In a three-jaw gripper this piece turns 10 mm of piston travel into 4 mm at each jaw, inward and outward, with up to 1,850 N of pull and 1,970 N of push; 1,500 a year, greased. Heights count from its lower end when down, where an M6 screw joins it to the piston over a 6 × 1.5 O-ring. A 14 mm bore with an X-ring guides it from 11 to 17.5, above which the bore is 16.6 mm wide, and at 0, 120 and 240° guides 12 mm wide run from 17.5 to 26 and again from 35.2 to 41.5, under a cover at 41. Each jaw's inner face starts 7.5 mm from the axis at height 26 and leans in 4 in 10; square to that slope it has lips 3.4 thick with a 5 mm gap, and behind them a groove 13.8 wide and 3.2 deep with R1 roots.

Pulling as well as pushing calls for a hook at each jaw, so the head has three lobes that end in a sloping T. The T is 3.16 mm thick, which leaves 0.04 mm of play in the jaw's groove, and stands on a 3.2 mm web in the 5 mm gap.

The grooves behind the T are open at the flanks, so an end mill cuts them. A lead-in at their lower end helps the hooks engage.

The lobes are 11.95 mm wide in the 12 mm guides. The head is 13 mm high: more than the 9.2 mm between lower and upper guide, so it is always held, and still 0.2 mm under the cover when up.

The stem is ground to 13.98 mm, with a lead-in for the seal. Its end has a 1.2 mm deep seat for the O-ring. Sliding under load calls for 16MnCr5, turned, milled, case-hardened, ground and blackened.

The part in build123d (millimetres):

```python
"""Wedge."""

import math
from build123d import *

JAW_ANGLES = (0, 120, 240)
JAW_STROKE = 4
PISTON_STROKE = 10
HOOK_SLOPE = JAW_STROKE / PISTON_STROKE
HOOK_ANGLE = math.degrees(math.atan(HOOK_SLOPE))
HOOK_SIN, HOOK_COS = math.sin(math.radians(HOOK_ANGLE)), math.cos(math.radians(HOOK_ANGLE))
EDGE = 0.3
DRILL_POINT = 140
TAP_DRILL = {2.5: 2.05, 3: 2.5, 4: 3.3, 5: 4.2, 6: 5, 8: 6.8}
SLOT_Z = 33.5
SLOT_W, NECK_W = 23.4, 12
SEAL_LEAD = 0.8                     # length of the lead-ins on piston and stem
STEM_D = 14
BASE_FLOOR_Z = 3
STEM_SEAT_Z = 4.5
PISTON_SCREW_M = 6
GUIDE_PLAY = 0.04                                   # each jaw is ground to its slot
JAW_Z = SLOT_Z + GUIDE_PLAY / 2
NOSE_X = 7.5
HOOK_LIP, HOOK_ROOM, HOOK_PLAY = 3.4, 3.2, 0.04
WEB_W, LOBE_GROOVE_W, HOOK_ROOT_R = 3.2, 3.7, 1     # lobe and lips keep clear of the roots
HOOK_FLOOR = HOOK_LIP + HOOK_ROOM
PUSH_FACE, PULL_FACE = HOOK_FLOOR - HOOK_PLAY / 2, HOOK_LIP + HOOK_PLAY / 2
HOOK_LEAD_L, HOOK_LEAD_ANGLE, HOOK_LEAD_R = 1.2, 25, 1      # lead-in of 0.7 at the lower end of each hook
STEM_PLAY = 0.02                                    # ground stem in its honed guide
LOBE_PLAY = 0.05                                    # ground lobes in their milled guides; they bear before the stem cocks
STEM_L, HEAD_H = 17.8, 13                           # higher than the slot, so that the lobes never leave their guides
LOBE_X, LOBE_W, LOBE_FILLET = 17.5, NECK_W - LOBE_PLAY, 3.2
STEM_RELIEF_D, STEM_RELIEF_W = 13.4, 1
STEM_THREAD, STEM_THREAD_DEPTH = 13, 16
JOINT_SEAT_D = 9.6
JOINT_SINK = 1.2
WEDGE_Z = BASE_FLOOR_Z + STEM_SEAT_Z                # closed
WEDGE_NOSE_Z = JAW_Z - WEDGE_Z
HOOK_LEAD_AT = (WEDGE_NOSE_Z - STEM_L + PULL_FACE * HOOK_SIN) / HOOK_COS - HOOK_LEAD_L      # down the slope
UP = (Align.CENTER, Align.CENTER, Align.MIN)
DOWN = (Align.CENTER, Align.CENTER, Align.MAX)
UNDERSIDE = Rot(180, 0, 0)          # z along -z


def around(angles, place=Location()):
    """One place, repeated at these angles about the gripper's axis."""
    return [Rot(0, 0, angle) * place for angle in angles]


def hook_plane(nose_z):
    """z points out of the hook's slope, y up along it."""
    return Plane((NOSE_X, 0, nose_z), x_dir=(0, 1, 0), z_dir=(1, 0, HOOK_SLOPE))


def hook_section(nose_z):
    """Square to the hook's slope: y points out of it, z down along it."""
    return Plane((NOSE_X, 0, nose_z), x_dir=(0, 1, 0), z_dir=(HOOK_SLOPE, 0, -1))


def lobes_outline():
    """The wedge's head, seen along the axis."""
    with BuildSketch(mode=Mode.PRIVATE) as lobes:
        with Locations(*around(JAW_ANGLES, Pos(LOBE_X / 2, 0))):
            Rectangle(LOBE_X, LOBE_W)
        fillet(lobes.vertices().sort_by_distance((0, 0, 0))[:3], LOBE_FILLET)
    return lobes.sketch


def drilled(d, depth):
    """A hole down from each current location."""
    Cylinder(d / 2, depth, align=DOWN, mode=Mode.SUBTRACT)


def drill_point(d, depth):
    """The cone under a blind hole."""
    with Locations((0, 0, -depth)):
        Cone(0, d / 2, d / 2 / math.tan(math.radians(DRILL_POINT / 2)), align=DOWN, mode=Mode.SUBTRACT)


def tapped(m, thread, depth):
    drilled(TAP_DRILL[m], depth)
    drilled(m, thread)


def section(points):
    """A half section of (radius, z) points, to revolve about z."""
    with BuildSketch(Plane.XZ, mode=Mode.PRIVATE) as half:
        with BuildLine():
            Polyline(*points, close=True)
        make_face()
    return half.sketch


stem, relief = (STEM_D - STEM_PLAY) / 2, STEM_RELIEF_D / 2
back, mouth = PULL_FACE - LOBE_GROOVE_W, HOOK_LEAD_AT + LOBE_GROOVE_W
with BuildPart() as grooves:
    # A pair of grooves along x, one in each flank, which flare at their lower end
    with BuildSketch(Plane.XY.offset(WEB_W / 2)) as groove:
        with BuildLine():
            Polyline((-HEAD_H, back), (mouth, back), (mouth, PULL_FACE + LOBE_GROOVE_W * math.tan(math.radians(HOOK_LEAD_ANGLE))),
                     (HOOK_LEAD_AT, PULL_FACE), (-HEAD_H, PULL_FACE), close=True)
        make_face()
        fillet(groove.vertices().sort_by_distance((HOOK_LEAD_AT, PULL_FACE, 0))[0], HOOK_LEAD_R)
    extrude(amount=LOBE_W / 2)
    fillet(grooves.edges().group_by(Axis.Z)[0].filter_by(Axis.Y, reverse=True), HOOK_ROOT_R)
    mirror(about=Plane.XY)
with BuildPart() as wedge:
    # Head: three lobes, whose flanks run in the housing's necks and in the guides under the slots
    extrude(Pos(0, 0, STEM_L) * lobes_outline(), HEAD_H)
    chamfer(wedge.edges().filter_by(Axis.Z, reverse=True), EDGE)

    # Each lobe's sloping face pushes its jaw out; the grooves behind it make the hook that pulls the jaw in
    with Locations(*around(JAW_ANGLES, hook_plane(WEDGE_NOSE_Z).location * Pos(0, 0, PUSH_FACE))):
        Box(SLOT_W, 2 * HEAD_H, HEAD_H, align=UP, mode=Mode.SUBTRACT)
    with Locations(*around(JAW_ANGLES, hook_section(WEDGE_NOSE_Z).location * Rot(0, -90, 0))):
        add(grooves.part, mode=Mode.SUBTRACT)

    # Stem with a lead-in for its seal, a grinding relief, and the seat of the piston's O-ring
    revolve(section([
        (0, 0), (stem - EDGE, 0), (stem, SEAL_LEAD), (stem, STEM_L - STEM_RELIEF_W),
        (relief, STEM_L - STEM_RELIEF_W), (relief, STEM_L), (0, STEM_L)]), Axis.Z)
    with Locations(UNDERSIDE):
        drilled(JOINT_SEAT_D, JOINT_SINK)
        tapped(PISTON_SCREW_M, STEM_THREAD, STEM_THREAD_DEPTH)
        drill_point(TAP_DRILL[PISTON_SCREW_M], STEM_THREAD_DEPTH)

result = wedge.part
```
